- Job: the large wheel of the first gear stage in a robot's swing drive, 4:1.
- Datum: the hub face that it sits on, with z upward.
- Hub: Ø110 spigot, six M8 screws on Ø130 that come from above.
- Pinion: module 2.5, 32 teeth, 20°, at 200 mm centres, with teeth from z = −2 to +28.
- Room: radius 170 mm. A bearing boss hangs over the screws at z = 36.
- Load: 71 N m at the pinion at peak, 28.6 rated; the wheel turns at up to 860 rpm in gear oil.
- The works can't grind teeth.
- Play matters, since the robot must repeat within ±0.5 mm.
- 300 a year.

128 teeth of module 2.5 give the 4:1 at 200 mm centres. The tip diameter is 325 mm, which leaves 7.5 mm to the room's wall.

At peak the teeth carry 71 / 0.04 = 1,775 N at 14.4 m/s. A quench after cutting would distort them, and nobody here can grind that out. So the wheel is 42CrMo4, tempered before the teeth are finish-hobbed. Each tooth is thinned by only 0.1 mm for play.

The wheel is 24.5 mm wide. With 8 mm screw heads on top it reaches 32.5 mm, 3.5 below the boss, and the pinion's teeth overlap it on both sides.

Six Ø66 windows on Ø220 take out about 4 kg that the motor would have to spin up. They leave 14 mm of rim under the tooth roots. Bore and faces are ground, so that the hob starts from true surfaces.

The model, in CadQuery:

```python
"""Centre gear."""

from math import acos, cos, degrees, pi, radians, sin, tan
import cadquery as cq


def polar(length, angle):
    return length * cos(radians(angle)), length * sin(radians(angle))


LEAD_IN = 0.8
GEAR_MODULE = 2.5
GEAR_TEETH = 128
GEAR_WIDTH = 24.5
BACKLASH = 0.1
GEAR_BORE, GEAR_PCD, GEAR_WINDOW_PCD, GEAR_WINDOW_D = 110, 130, 220, 66
GEAR_SCREW_HOLE_D = 8.4


def involute_wheel(teeth):
    """The outline of a 20 degree spur gear, with a tooth on +x."""
    pitch = GEAR_MODULE * teeth / 2
    base, root, tip = pitch * cos(radians(20)), pitch - 1.25 * GEAR_MODULE, pitch + GEAR_MODULE

    def half(r):
        roll, at_pitch = acos(min(base / r, 1)), radians(20)
        return degrees((pi * GEAR_MODULE / 2 - BACKLASH) / (2 * pitch) + tan(at_pitch) - at_pitch - tan(roll) + roll)

    outline = cq.Workplane("XY").moveTo(*polar(root, -half(root)))
    for k in range(teeth):
        rising, falling = ([polar(r, 360 * k / teeth + side * half(r)) for r in (root, pitch, tip)] for side in (-1, 1))
        if k > 0:
            outline = outline.lineTo(*rising[0])
        outline = (
            outline.threePointArc(rising[1], rising[2])
            .lineTo(*falling[2])
            .threePointArc(falling[1], falling[0])
        )
    return outline.close()


gear = involute_wheel(GEAR_TEETH).extrude(GEAR_WIDTH)

# windows and screw holes
gear = (
    gear.cut(
        cq.Workplane("XY")
        .polarArray(GEAR_WINDOW_PCD / 2, 30, 360, 6)
        .circle(GEAR_WINDOW_D / 2)
        .extrude(GEAR_WIDTH)
    )
    .cut(
        cq.Workplane("XY")
        .polarArray(GEAR_PCD / 2, 0, 360, 6)
        .circle(GEAR_SCREW_HOLE_D / 2)
        .extrude(GEAR_WIDTH)
    )
)

# bore, with its lead-in at the bottom
gear = (
    gear.cut(cq.Workplane("XY").circle(GEAR_BORE / 2).extrude(GEAR_WIDTH))
    .edges(cq.selectors.NearestToPointSelector((0, 0, 0)))
    .chamfer(LEAD_IN)
)

result = gear
```
